Behind each front wheel of a tunnel sprayer, a wall must keep mud and stones off the driver's place and the machinery. It spans from the frame rail's outer face, 500 mm from the machine's middle, to the inner face of an outer skirt at 1,212 mm; measured from the axle's centre it stands with its outer 62 mm on a sill top 90 mm up that begins 640 mm back, passes the rail from 170 to 420 mm up, and ends under a cross wall 855 mm up and 220 mm back. The steered tyre sweeps a circle of 590 mm radius about the axle and can rise 105 mm, the floors behind begin at 790 mm, the left wall also carries a console with a 14 kg steering column, and the maker needs 120 a year.

The wall has to lean forward over the wheel, from the sill up to the cross wall. One sheet with two folds does this without a seam in the spray. It is 6 mm S235, laser-cut and folded to a 9 mm inner radius.

The section runs through (690, 90), (690, 180), (560, 525) and (220, 855). It rises upright from the sill, then leans about 21° and finally about 46°. With the wheel raised 105 mm and at any lock, the nearest face stays some 75 mm outside the tyre's sweep.

The length is 712 mm, exactly from rail to skirt, so both ends can be welded, the inner one only over the rail's 250 mm. Above the rail the wall alone does not keep mud off the machinery: between the turret's pedestal, which ends 170 mm back, and this wall an opening about 425 mm long at the rail's top leads to the oil tank and hoses. The designer of the pedestal is asked to close it with the pedestal's own 12 mm side plates, which stand on the rails' outer faces, flush with the cross wall's inner end. From 40 mm below the rail's top up to the turret's deck they are to run on back to this wall's front face and, above it, to the cross wall, and be welded to both, on the left with a 16 mm grommet hole for the remote control's lead. The section is constant and has no holes, so one piece serves both sides. The folds stiffen the sheet, but the console's foot, 300 mm wide, stands on the flat some 300 mm from the nearer one and 175 mm from the cross wall, and this sets the thickness. A driver who pulls at the steering wheel with 500 N, 786 mm above the foot, puts 393 Nm on it; the sheet on one side of the foot takes at least half, and in a 4 mm sheet 196,500 Nmm / 800 mm³ is 246 MPa, over the 235 MPa at which S235 yields. At 6 mm, even if the longer side takes 63% of it, 248,000 Nmm / 1,800 mm³ is 138 MPa. Each wall weighs 31 kg, 10 kg more than at 4 mm; the right one doesn't need that, but stays the same piece.

CAD program (OpenSCAD, mm):

```openscad
// Wing back. x runs back from the front axle, y up from the ground, which lies 550 below the axle's centre, and z along the wall's length.

$fn = 96;

RAIL_W = 150;
RAIL_X = 425;
RAIL_LOW = 720;
RAIL_OUT = RAIL_X + RAIL_W / 2;
HALF_WIDTH = 1220;
BEARER_H = 80;
SILL_TOP = RAIL_LOW - BEARER_H;
WING_T = 4;
BACK_T = 6;  // the left wall carries the steering column's console
WING_END = 220;
SKIRT_TOP = 1405;
WING_BACK = [[690, SILL_TOP], [690, 730], [560, 1075], [WING_END, SKIRT_TOP]];

function unit(v) = v / norm(v);

function bend_radius(t) = t < 12 ? 1.5 * t : 2 * t;

// The arc of radius r that rounds a left turn at p, on the way from a to b.
function bend(a, p, b, r) =
    let (
        back = unit(a - p),
        ahead = unit(b - p),
        half = acos(back * ahead) / 2,
        centre = p + unit(back + ahead) * r / sin(half),
        arm = p + back * r / tan(half) - centre,
        turn = 180 - 2 * half,
        steps = ceil($fn * turn / 360)
    )
    [for (i = [0 : steps])
        let (w = turn * i / steps)
        centre + [arm.x * cos(w) - arm.y * sin(w), arm.x * sin(w) + arm.y * cos(w)]];

// Straights through the points, with an arc at each corner between the ends.
function rounded_path(points, r) =
    let (last = len(points) - 1)
    [for (k = [0 : last])
        each (k == 0 || k == last
            ? [points[k]]
            : bend(points[k - 1], points[k], points[k + 1], r))];

// The points moved t to the left of their path.
function shifted(points, t) =
    let (
        last = len(points) - 1,
        ways = [for (k = [0 : last - 1]) unit(points[k + 1] - points[k])]
    )
    [for (k = [0 : last])
        let (
            before = ways[max(k - 1, 0)],
            after = ways[min(k, last - 1)],
            sum = before + after
        )
        points[k] + [-sum.y, sum.x] * t / (1 + before * after)];

// The section of a folded sheet: one face runs through the points, and the metal lies t thick to their left.
// All folds turn left.
module fold(points, t) {
    r = bend_radius(t);
    near = rounded_path(points, r + t);
    far = rounded_path(shifted(points, t), r);
    polygon(concat(near, [for (k = [len(far) - 1 : -1 : 0]) far[k]]));
}

module folded(points, t, long) {
    linear_extrude(height = long)
        fold(points, t);
}

module wing_back() {
    folded(WING_BACK, BACK_T, HALF_WIDTH - 2 * WING_T - RAIL_OUT);
}

wing_back();
```
